- What it is for: a flat seat for a kit robot's battery case, on top of a beam behind the tower.
- Datum: the tower's rear face and the middle plane.
- Beam below: 24 mm wide, ending 80 mm behind the tower. Four M4 screws with nuts, 8 mm either side of the middle, 20 and 28 mm behind.
- Battery case above: its bottom is 95 mm wide and 35 deep, centred 56 mm behind the tower. Two M4 screws with nuts, 20 mm either side of the centre.
- Load: 0.2 kg with the shelf, and up to 6 N upward in a jolt.
- Pupils fix other parts to its edges with M4 on an 8 mm grid.
- It should not conduct, as cells and leads lie close.
- 2,000 a year.

A flat plate with round holes that must not conduct can be laser cut from 3 mm acrylic. It needs no tool, coating or edge finishing.

The plate is 88 × 64 mm with 3 mm corners. It starts 16 mm behind the tower and ends flush with the beam. The battery's bottom stands out by about 3 mm at each side.

All holes are 4.1 mm. Two rows along the front edge hold the beam's screws, and a row runs down each side, all at 8 mm pitch. Two more hold the battery.

With the battery on, pupils can use only the first two holes of each side row and the free ones of the front rows beside the beam, 16 in all. The other six on each side lie under the case, or 2.5 mm from its bottom edge, where an M4 head or nut needs 3.5 mm. Parts for pupils therefore go on the front edge and the front corners, not beside or behind the battery.

In a jolt the battery pulls upward 28 mm behind the last beam screws, which gives 6 × 28 = 168 N mm. That row has eleven holes and leaves 43 mm of width, or 64 mm³, so the stress is under 3 MPa. Acrylic cracks sooner from overtightened screws than from this load, so they are to be tightened by hand only.

CAD program (build123d, mm):

```python
"""Battery shelf, drawn from the middle of its underside, 48 mm behind the tower's rear face; +y points away from the tower.

SHELF_Y and BATTERY_Y are measured from a line 38.5 mm in front of that face.
"""

from build123d import *

PITCH = 8
HOLE = 4.1
SHELF, SHELF_T, SHELF_Y, SHELF_R = (88, 64), 3, 86.5, 3
BATTERY_Y = 94.5
BATTERY_SCREW_X = 20

with BuildPart() as part:
    with BuildSketch():
        RectangleRounded(*SHELF, SHELF_R)
        with Locations([(k * PITCH, y) for k in range(-4, 5) for y in (PITCH / 2 - SHELF[1] / 2, 1.5 * PITCH - SHELF[1] / 2)]):
            Circle(HOLE / 2, mode=Mode.SUBTRACT)
        with Locations([(s * (SHELF[0] - PITCH) / 2, (k + 0.5) * PITCH) for k in range(-4, 4) for s in (-1, 1)]):
            Circle(HOLE / 2, mode=Mode.SUBTRACT)
        with Locations([(s * BATTERY_SCREW_X, BATTERY_Y - SHELF_Y) for s in (-1, 1)]):
            Circle(HOLE / 2, mode=Mode.SUBTRACT)
    extrude(amount=SHELF_T)

result = part.part
```
